One piece has to join the leader to two treble hooks through a hollow plastic lure, so that a fish never hangs on the plastic alone. Work on the centre plane, x from tail to nose, y up.

Eye centres: line (158.3, −19.2), belly (80, −24.3), tail (−0.9, −0.5). Each takes a 2 mm snap or a split ring with two 1.2 mm turns.

The lip's top face starts at (115.5, −2.1) and falls 24° forward. A groove 2.35 mm wide under it has its floor 4.25 mm below that face. Slots 2.2 mm wide pass up from it, 40.2 to 49.9 mm ahead of the start and 5.7 to 10.4 mm behind it.

In the body, go round two 11 mm cups at (71.1, −12.2) and (88.9, −12.2). A partition with its front face at x = 37.5 can anchor the end; headroom there is y = 9.5.

Proof pull is 300 N from either hook eye to the line eye, with up to 5 N m of bending at the chin, shared with the lip. Anglers tune the line eye with pliers. Wet use; 20,000 a year.

A 1.8 mm wire carries the straight pull easily: 300 / 2.54 mm² = 118 MPa. The bending at the chin is what sets the material. I estimate about 740 MPa there, to be tested, so the wire is 301 stainless in spring temper, with about 1200 MPa yield. Pliers can still set a leg, at about 1.2 N m.

It is bent on a CNC wire former, in one plane and without crossings. There are only two centreline radii: 2.5 mm, which leaves eyes 3.2 mm wide inside, and 6.4 mm, which lays the wire against the cups.

Both legs of the line eye turn back under the lip. The upper strand lies in the groove and ends in a tag turned up into the rear slot. The lower one runs on round the front cup, through the belly eye, round the rear cup and out to the tail eye. It comes back to a foot turned up just ahead of the partition, so a pull on the tail eye draws the foot against it.

The model, in CadQuery:

```python
"""Through wire."""

import math

import cadquery as cq

LIP_ROOT, LIP_ANGLE = cq.Vector(115.5, -2.1), 24
LIP = cq.Location(LIP_ROOT, cq.Vector(0, 0, 1), -LIP_ANGLE)
WIRE_D, BEND_R = 1.8, 2.5
TAIL_EYE, TAIL_TILT, BELLY_EYE, TOW_AT, TOW_H = cq.Vector(-0.9, -0.5), 6, cq.Vector(80, -24.3), 46, 1.8
TAIL = cq.Location(TAIL_EYE, cq.Vector(0, 0, 1), TAIL_TILT)
UPPER_STRAND, LOWER_STRAND = -5.2, -7.1  # under the lip's top face
TAG_AT, TAG_L, FOOT_AT, FOOT_L = -9, 2.2, 38, 0.8  # its ends, turned up in the lip's rear slot and ahead of a partition
WRAP_R, FRONT_SLOPE, REAR_SLOPE = 6.4, 45, 5  # its runs down to the ballast cups, which it wraps
BALLAST_Y = -12.2
BALLAST = [cq.Vector(BELLY_EYE.x + side * (BEND_R + WRAP_R), BALLAST_Y) for side in (-1, 1)]


def point(frame, x, y):
    """The place of a point given in a frame."""
    return cq.Vector(*(frame * cq.Location(cq.Vector(x, y, 0))).toTuple()[0])


def direction(angle):
    """The unit vector at an angle from the x axis."""
    return cq.Vector(math.cos(math.radians(angle)), math.sin(math.radians(angle)), 0)


def corner(start, angle, ball, slope):
    """The centre of the bend that leads onto a cup at a slope; it lies on the line through start at an angle."""
    along, normal = direction(angle), direction(slope + 90)
    target = ball + normal * (WRAP_R - BEND_R)
    return start + along * ((target - start).dot(normal) / along.dot(normal))


TOW_EYE = point(LIP, TOW_AT, TOW_H)
KNEE = corner(point(LIP, 0, LOWER_STRAND - BEND_R), -LIP_ANGLE, BALLAST[1], FRONT_SLOPE)
KINK = corner(point(TAIL, 0, -2 * BEND_R), TAIL_TILT, BALLAST[0], -REAR_SLOPE)
FOOT = point(TAIL, FOOT_AT, 2 * BEND_R)
BENDS = [  # centre, radius, angle (anticlockwise)
    (point(LIP, TAG_AT + BEND_R, UPPER_STRAND + BEND_R), BEND_R, 90),
    (point(LIP, TOW_AT - 2 * BEND_R, UPPER_STRAND + BEND_R), BEND_R, 90),
    (TOW_EYE, BEND_R, -180),
    (point(LIP, TOW_AT, LOWER_STRAND + BEND_R), BEND_R, -90),
    (KNEE, BEND_R, LIP_ANGLE + FRONT_SLOPE),
    (BALLAST[1], WRAP_R, 90 - FRONT_SLOPE), (BELLY_EYE, BEND_R, -180), (BALLAST[0], WRAP_R, 90 - REAR_SLOPE),
    (KINK, BEND_R, REAR_SLOPE + TAIL_TILT), (TAIL_EYE, BEND_R, -180), (FOOT, BEND_R, 90 - TAIL_TILT),
]
TAG = point(LIP, TAG_AT, UPPER_STRAND + BEND_R + TAG_L)
TAG_HEADING = -LIP_ANGLE - 90


def wire_path():
    """From its tag in the lip's rear slot out to the tow eye, and back by the belly hanger and the tail hanger to its foot."""
    heading = TAG_HEADING
    path = cq.Workplane("XY").moveTo(TAG.x, TAG.y)
    for centre, radius, angle in BENDS:
        side = heading - math.copysign(90, angle)  # from the centre to the start of the bend
        start, middle, end = [centre + direction(side + turn) * radius for turn in (0, angle / 2, angle)]
        path = path.lineTo(start.x, start.y).threePointArc((middle.x, middle.y), (end.x, end.y))
        heading += angle
    foot_end = end + direction(heading) * FOOT_L
    return path.lineTo(foot_end.x, foot_end.y).wire()


path = wire_path()
diameter = WIRE_D

result = (
    cq.Workplane(cq.Plane(origin=TAG, xDir=cq.Vector(0, 0, 1), normal=direction(TAG_HEADING)))
    .circle(diameter / 2)
    .sweep(path)
)
```
